A router table's deck is made of ten planks, 3,000 mm long, laid side by side at a pitch of 130 mm. This is the plank that lets vacuum pipes through: two per machine, 240 a year, out of 1,200 planks in all.

What it has to do:
- Lie on seven cross bars at a pitch of 470 mm, the middle one at the plank's middle, and be held to each by an M6 cap screw driven from above.
- Form, with its neighbour, a T-slot for hammer nuts: mouth 12 mm, 24 mm wide below the lips.
- Let pipes of 32 mm outside diameter pass straight down on its centreline, at -553, 260 and 1,073 mm from its middle.
- Carry its share of 250 kg spread over the deck.
- Bring the deck's face 30 mm above the bars.

All ten planks can share one section. That is 3.6 km a year, which easily carries an extrusion die, so this plank is the common 6063 profile with three more holes.

The profile is a hollow body 106 mm wide with 4 mm walls. Lips 5 mm thick overhang on both sides and form the slot's mouth with the next plank. On one side a 5 mm ledge runs under the slot and stops 0.5 mm short of the neighbour. The M6 screws go through this ledge. Their 10 mm heads drop in through the 12 mm mouth, so the deck's face has no screw holes.

The middle cell is 40 mm wide. The 33 mm pipe holes therefore cut only the top and bottom walls, and both upright webs stay whole. The pipes have 0.5 mm of room all round. Each length is sawn and drilled in a jig.

CAD program (build123d, mm):

```python
"""Port plank."""

import math
from typing import NamedTuple
from build123d import *

MID_X = -260  # the plank's middle, measured from the middle pipe; the plank itself is drawn about x = 0
BEARERS = 7
BEARER_PITCH = 470
DECK_L = 3000
PLANK_PITCH = 130
PLANK_H = 30
PLANK_WALL = 4
PLANK_LIP = 5
PLANK_CELL = 40
SLOT_W, SLOT_ROOM = 12, 24  # T-slot between two planks: mouth, and width below the lips
TILE_L = 813
PORT_D = 32
CLEARANCE = {3: 3.4, 4: 4.5, 5: 5.5, 6: 6.6, 8: 9, 10: 11}
COUNTERBORE = {4: 8, 5: 10, 6: 11, 8: 15, 10: 18}
CAP = "ISO4762"
SUNK = "ISO10642"
DRILL_POINT = 118
LEAD_IN = 0.5
MILLED_D = 20
EZ = Vector(0, 0, 1)
CUT = Mode.SUBTRACT


def facing(point, way):
    """A place at the point whose z axis runs along the way."""
    return Location(Plane(origin=point, z_dir=way))


def point_in(place, point=(0, 0, 0)):
    return (place * Pos(point)).position


def way_in(place, way=EZ):
    return point_in(place, way) - place.position


def about(size, middle=0):
    return middle - size / 2, middle + size / 2


def row(count, pitch, middle=0):
    return [middle + (k - (count - 1) / 2) * pitch for k in range(count)]


def grid(xs, ys, zs):
    """Every point that the lists (or single numbers) give."""
    xs, ys, zs = (v if isinstance(v, (list, tuple)) else [v] for v in (xs, ys, zs))
    return [Vector(x, y, z) for x in xs for y in ys for z in zs]


def turn(profile, place=Location(), mode=Mode.ADD):
    """Revolves a list of (radius, z) about the z axis of the place."""
    with BuildSketch(Plane(place * Location(Plane.XZ))) as half:
        Polygon(*profile, align=None)
    revolve(half.sketch, Axis.Z.located(place), mode=mode)


class Screws(NamedTuple):
    """Equal screws: the points under their heads, and the way that their shanks run."""

    norm: str
    m: float
    length: float
    seats: list
    way: Vector

    def moved(self, place):
        return self._replace(seats=[point_in(place, seat) for seat in self.seats], way=way_in(place, self.way))

    def where(self, test):
        return self._replace(seats=[seat for seat in self.seats if test(seat)])

    def on_side(self, side):
        return self._replace(seats=[Vector(seat.X, side * seat.Y, seat.Z) for seat in self.seats])

    def places(self):
        return [facing(seat, -self.way) for seat in self.seats]


class Holes(NamedTuple):
    """Equal holes: their mouths, the way into the piece, and how they are finished."""

    mouths: list
    way: Vector
    d: float
    depth: float
    through: bool = True
    tap: float = 0
    tap_depth: float = 0
    sink: float = 0
    sink_depth: float = 0
    cone: float = 0
    reamed: bool = False


def passing(screws, grip, sunk=0, start=0):
    """Clearance holes that run from start to grip below the heads; sunk is the depth of a counterbore."""
    mouths = [seat + screws.way * (start - sunk) for seat in screws.seats]
    return Holes(mouths, screws.way, CLEARANCE[screws.m], grip + sunk - start, sink=COUNTERBORE[screws.m] if sunk else 0, sink_depth=sunk, cone=2.24 * screws.m if screws.norm == SUNK and not start else 0)


def drill(*sets):
    """Cuts sets of holes; threads are plain, at their major diameter."""
    for holes in sets:
        r, tip = holes.d / 2, 0 if holes.through or holes.d >= MILLED_D else holes.d / 2 / math.tan(math.radians(DRILL_POINT / 2))
        if holes.tap:
            wall = [(holes.tap / 2, 0), (holes.tap / 2, holes.tap_depth)] + [(r, holes.tap_depth), (r, holes.depth)] * (not holes.through)
        elif holes.sink:
            wall = [(holes.sink / 2, 0), (holes.sink / 2, holes.sink_depth), (r, holes.sink_depth), (r, holes.depth)]
        elif holes.cone:
            wall = [(holes.cone / 2, 0), (r, holes.cone / 2 - r), (r, holes.depth)]
        elif holes.reamed:
            wall = [(r + LEAD_IN, 0), (r, LEAD_IN)] + ([(r, holes.depth - LEAD_IN), (r + LEAD_IN, holes.depth)] if holes.through and holes.depth > 10 * LEAD_IN else [(r, holes.depth)])
        else:
            wall = [(r, 0), (r, holes.depth)]
        with BuildPart() as cutter:
            turn([(0, 0), *wall, (0, holes.depth + tip)])
        with Locations(*[facing(mouth, holes.way) for mouth in holes.mouths]):
            add(cutter.part, mode=CUT)


PLANK_BODY = PLANK_PITCH - SLOT_ROOM
TILE_XS = row(3, TILE_L)
plank_screws = Screws(CAP, 6, 16, grid(row(BEARERS, BEARER_PITCH), -PLANK_PITCH / 2, PLANK_LIP), -EZ)
PLANK_SECTION = [
    (0.5 - PLANK_BODY / 2 - SLOT_ROOM, 0), (PLANK_BODY / 2, 0), (PLANK_BODY / 2, PLANK_H - PLANK_LIP), ((PLANK_PITCH - SLOT_W) / 2, PLANK_H - PLANK_LIP), ((PLANK_PITCH - SLOT_W) / 2, PLANK_H),
    ((SLOT_W - PLANK_PITCH) / 2, PLANK_H), ((SLOT_W - PLANK_PITCH) / 2, PLANK_H - PLANK_LIP), (-PLANK_BODY / 2, PLANK_H - PLANK_LIP), (-PLANK_BODY / 2, PLANK_LIP), (0.5 - PLANK_BODY / 2 - SLOT_ROOM, PLANK_LIP)]
PLANK_CELLS = [[(a, PLANK_WALL), (b, PLANK_WALL), (b, PLANK_H - PLANK_WALL), (a, PLANK_H - PLANK_WALL)] for a, b in (
    (PLANK_WALL - PLANK_BODY / 2, -PLANK_CELL / 2 - PLANK_WALL), about(PLANK_CELL), (PLANK_CELL / 2 + PLANK_WALL, PLANK_BODY / 2 - PLANK_WALL))]
PLANK_HOLES = (passing(plank_screws, PLANK_LIP),)
PORT_PLANK_HOLES = (*PLANK_HOLES, Holes(grid([x - MID_X for x in TILE_XS], 0, PLANK_H), -EZ, PORT_D + 1, PLANK_H))
holes = PORT_PLANK_HOLES

with BuildPart() as extrusion:
    with BuildSketch(Plane.YZ):
        Polygon(*PLANK_SECTION, align=None)
        for cell in PLANK_CELLS:
            Polygon(*cell, align=None, mode=CUT)
    extrude(amount=DECK_L / 2, both=True)
    drill(*holes)

result = extrusion.part
```
